- Five 6 mm heat pipes lie half sunk in a copper block; this part closes over their upper halves and ties them to the mounting plate.
- Measure from the centre of the plate's top face, z up.
- Pipe axes: along x at z = 0, y = 0, ±6.5, ±13. The pipes are straight for at least 24 each side of the centre, then begin to turn upwards.
- The block's pad, level with the plate at z = 0, reaches y = ±17.3. Beyond ±17.5 lies the plate, nickel plated aluminium.
- Spring screws at (0, ±41.5), 8.8 across, must move freely.
- Fins begin at z = 38.
- It sees warm air and no outside load. The joint must leave no air round the pipes.
- Yearly need: 20,000.

One section along the pipes does the whole job, so the cover is sawn from a 6063-T6 extrusion and nickel plated for soldering.

Its length is 48, exactly the straight part that the pipes share; longer, it would foul the middle pipe's bend. Its width of 68 puts about 16.5 of soldered land on the plate along each side and stays 3.1 clear of the springs.

The grooves are 6.3 wide, since an extrusion is less exact than a milled groove, and solder fills the play. At that width the ridges between them would end only 0.2 wide, too thin to extrude. They are cut back by 1.5, where they are almost 1 wide.

The height of 5 leaves 1.85 over each groove. The four upright corners are rounded to 2.

The part in CadQuery (millimetres):

```python
"""Pipe cover."""

import cadquery as cq

COVER_L, COVER_W, COVER_T, COVER_R = 48, 68, 5, 2
COVER_GROOVE, RIDGE_BACK = 6.3, 1.5  # the cover's extruded grooves have more play, and blunt ridges
PIPE_PITCH = 6.5
GROOVES = [k * PIPE_PITCH for k in range(-2, 3)]


def cover_section():
    """The extruded section, across the pipes."""
    return (
        cq.Sketch()
        .push([(0, COVER_T / 2)])
        .rect(COVER_W, COVER_T)
        .reset()
        .push([(y, 0) for y in GROOVES])
        .circle(COVER_GROOVE / 2, mode="s")
        .reset()
        .rect(GROOVES[-1] - GROOVES[0], 2 * RIDGE_BACK, mode="s")
    )


cover = (
    cq.Workplane("YZ")
    .placeSketch(cover_section())
    .extrude(COVER_L / 2, both=True)
    .edges("|Z")
    .fillet(COVER_R)
)

result = cover
```
